- Job: close the underside of a toy quadcopter's hollow arm, hold its motor and carry the rotor shaft's lower bearing.
- Datum: rotor axis, at the arm's lower edge; x outward, z up.
- Arm: beam 10 wide, pod 18.7 across outside and 16.7 inside. Toward the pivot its lower edge climbs a skewed ramp to z 3.6.
- Screws, 1.4 mm, from below: (−8.6, ±5.8), (10.2, 0), (−41, 0).
- Lower bush: 3 mm outside, 1.6 long, flange 3.8 × 0.4, top at z 1.6. The shaft ends at z −0.7.
- Motor: 7 mm, axis at z 3.4, from x −29.1 to −9.1; it runs hot.
- Pivot: 5 mm post at (−67.6, 4) with a 5 × 1 O-ring, on a seat at z 2.3. The arm's spool rests on this part at z 4.1. A springy finger on the body rises past this part's round end and clicks into notches in the arm; its ridge stands 4.65 from the pivot's axis.
- A clip-on guard may hook on below the pod.
- Dust and grass are likely. 200,000 needed yearly.

This is a plate with a few local jobs, so I mould it in ABS, 1.2 mm thick, in a plain two-plate mould. It follows the arm's outline and climbs the same ramp.

The bush must line up with its partner in the arm. Screws in clearance holes can't ensure that, so two arcs 0.9 mm high locate in the pod with about 0.06 mm of play. The bush presses into a 2.96 mm bore in a local boss. A 1 mm floor below closes the bearing against dirt from beneath. Its top stays open to the gear room, which dust can enter by the guard's two windows, so a run over dusty grass must show how bush and gears stand it.

Two ribs with 6.9 mm saddles press the motor into the arm. Four slots beneath it let air in.

At the pivot, a gland 7.6 across and 0.7 deep leaves the O-ring 0.8 mm of height. Its squeeze takes up play and brakes the fold. A raised boss over the gland supports the arm's spool.

The screw in the beam has its head in a 3 mm well. Two small blocks with windows beside them are the guard's catches.

CAD program (CadQuery, mm):

```python
"""Rear right cover. Here z = 0 is its underside, 1.2 below the brief's datum, the arm's lower edge."""

from math import cos, radians, tan
import cadquery as cq

WALL = 1.0
DRAFT = 1.0
PLAY = 0.1
CLEAR = 1.5
WELL = 3.0
BOSS = 3.4
ARM_LENGTH, ARM_OFFSET = 67.6, 4
ARM_W = 10
ARM_H = 9.2
COVER_T = 1.2
ROOT_LOW, ROOT_TOP = 3.6, 8.2
RAMP_X = -46
RAMP_RUN = 4
STEP_SKEW = 24
PIVOT_BORE = 5.1
RING_R = 5
DETENT_DEPTH = 0.35
PIVOT_GLAND = (7.6, 0.7)
GLAND_ROOF = 5.3
POD_R = 9.3
TIP_R = 6.3
LUGS = [(-8.6, 5.8), (-8.6, -5.8)]
MID_SCREW, TIP_SCREW, SUNK = (-41, 0), (10.2, 0), 1.2
COVER_VENTS = [(x, y) for x in (-18.6, -11.6) for y in (-2, 2)]
GUARD_CATCHES, CATCH_W, CATCH_WINDOW = [(-2, 4.6), (-2, -4.6)], 2.6, (1.2, 2)
MOTOR_D = 7
MOTOR_L = 20
MOTOR_X, MOTOR_Z = -9.1, ARM_H / 2
SADDLES = (-13.7, -26)
BUSH_L = 1.6
BUSH_WALL = 0.75
BUSH_FLANGE_T = 0.4
LOWER_BUSH = 2.8
SHAFT_D = 1.5
BUSH_D = SHAFT_D + 2 * BUSH_WALL
PRESS = 0.04
PUSH_FIT = 0.1


def rib(x, y, w, h, z0, z1, draft=DRAFT / 2):
    """A block, w by h at z0, narrowing toward z1 by the draft."""
    inset = abs(z1 - z0) * tan(radians(draft))
    return (
        cq.Workplane(origin=(x, y, z0))
        .rect(w, h)
        .workplane(offset=z1 - z0)
        .rect(w - 2 * inset, h - 2 * inset)
        .loft(ruled=True)
    )


def peg(at, d, z0, z1, draft=DRAFT / 2):
    """A boss, pin or cored hole: d across at z0, narrowing toward z1 by the draft."""
    h = abs(z1 - z0)
    axis = cq.Vector(0, 0, 1 if z1 > z0 else -1)
    cone = cq.Solid.makeCone(d / 2, d / 2 - h * tan(radians(draft)), h, cq.Vector(*at, z0), axis)
    return cq.Workplane(obj=cone)


def bore(points, d, z0, z1):
    """Straight cylinders, d across, from z0 up to z1."""
    return cq.Workplane(origin=(0, 0, z0)).pushPoints(points).circle(d / 2).extrude(z1 - z0)


PIVOT = (-ARM_LENGTH, -ARM_OFFSET)


def at_pivot(a, b):
    return (PIVOT[0] + a, PIVOT[1] + b)


HEEL = [at_pivot(3.4, ARM_OFFSET + ARM_W / 2), at_pivot(-3, 3.4)]
BEAM = [(-6.3, -6.3), (-6.3, 6.3), (-11, ARM_W / 2), *HEEL, at_pivot(2.7, -3.6),
        at_pivot(6.4, ARM_OFFSET - ARM_W / 2), (-11, -ARM_W / 2)]
POD_TIP = [(4.1, -8.2), (20.2, 0), (4.1, 8.2)]


def under_ramp(lift):
    """All that lies below the cover's face at that height; toward the root it climbs a skewed ramp."""
    x = (RAMP_X + lift / 2) * cos(radians(STEP_SKEW))
    return (
        cq.Workplane("XZ")
        .polyline([(-110, -40), (50, -40), (50, lift), (x, lift), (x - RAMP_RUN, lift + ROOT_LOW), (-110, lift + ROOT_LOW)])
        .close()
        .extrude(70, both=True)
        .rotate((0, 0, 0), (0, 0, 1), STEP_SKEW)
    )


ring_radius = RING_R - DETENT_DEPTH - PLAY
seat = LOWER_BUSH - BUSH_FLANGE_T

# The plate that closes an arm and carries the lower bush
beam = (
    cq.Workplane()
    .polyline(BEAM)
    .close()
    .extrude(ROOT_TOP)
    .edges("|Z")
    .filter(lambda e: -62 < e.Center().x < -10)
    .fillet(6)
    .edges(cq.selectors.NearestToPointSelector((*HEEL[0], ROOT_TOP / 2)))
    .fillet(3)
)
pod_tip = cq.Workplane().polyline(POD_TIP).close().extrude(ROOT_TOP).edges("|Z and >X").fillet(TIP_R)
cover = (
    beam.union(pod_tip)
    .union(bore([(0, 0)], 2 * (POD_R + 0.05), 0, ROOT_TOP))
    .union(bore(LUGS, BOSS, 0, ROOT_TOP))
    .union(bore([PIVOT], 2 * ring_radius, 0, ROOT_TOP))
    .intersect(under_ramp(COVER_T))
    .cut(under_ramp(0))
)

# The boss over the O-ring's gland, on which the arm's spool stands
cover = cover.union(bore([PIVOT], 2 * ring_radius, ROOT_LOW + COVER_T / 2, GLAND_ROOF))
cover = (
    cover.union(peg((0, 0), 5, 0.5, seat))
    .union(peg((0, 0), 5, 0.5, -1, 5))
    .union(peg(MID_SCREW, WELL + 2 * WALL, 0.5, COVER_T + SUNK))
)
for x, y in GUARD_CATCHES:
    cover = cover.union(rib(x, y, CATCH_W, CATCH_W, 0.5, -1.6, 3))
for x in SADDLES:
    cover = cover.union(rib(x, 0, 1.2, ARM_W - 2 * WALL - 0.25, 0.5, 2.5))

motor_room = (
    cq.Workplane("YZ", origin=(MOTOR_X - MOTOR_L, 0, MOTOR_Z))
    .circle((MOTOR_D - PUSH_FIT) / 2)
    .extrude(MOTOR_L)
)
cover = cover.cut(motor_room)

# spigot that centres the lower bush in the pod
spigot = (
    cq.Workplane(origin=(0, 0, COVER_T))
    .circle(POD_R - WALL - 0.03)
    .circle(POD_R - WALL - 1.2)
    .extrude(0.9)
    .intersect(cq.Workplane().box(9, 2 * POD_R, 2 * ROOT_TOP))
)
cover = cover.union(spigot)

windows = (
    cq.Workplane(origin=(0, 0, -1))
    .pushPoints([(x - (CATCH_W + CATCH_WINDOW[0]) / 2 - 0.05, y) for x, y in GUARD_CATCHES])
    .rect(*CATCH_WINDOW)
    .extrude(COVER_T + 1)
)
cover = cover.cut(windows)

cover = cover.cut(peg(MID_SCREW, WELL, SUNK, -1, -DRAFT))
cover = cover.cut(bore([*LUGS, TIP_SCREW, MID_SCREW], CLEAR, -1, COVER_T + SUNK))

cover = (
    cover.cut(bore([(0, 0)], BUSH_D - PRESS, LOWER_BUSH - BUSH_L, seat))
    .cut(peg((0, 0), BUSH_D + 0.4, seat, seat - 0.3, 45))
    .cut(bore([(0, 0)], 2, 0, seat))
)

cover = cover.cut(bore([PIVOT], PIVOT_BORE, 0, ARM_H))
cover = cover.cut(bore([PIVOT], PIVOT_GLAND[0], ROOT_LOW, ROOT_LOW + PIVOT_GLAND[1]))

vents = (
    cq.Workplane(origin=(0, 0, -1))
    .pushPoints(COVER_VENTS)
    .rect(2.6, 1.4)
    .extrude(COVER_T + 1)
    .edges("|Z")
    .fillet(1.4 * 0.48)
)
cover = cover.cut(vents)

# dimples
cover = cover.cut(peg(at_pivot(8.6, 2.6), 1.6, ROOT_LOW, ROOT_LOW + 0.1, 30))
cover = cover.cut(peg((-5, 0), 1.8, 0, 0.1, 30))

result = cover.mirror("XZ")
```
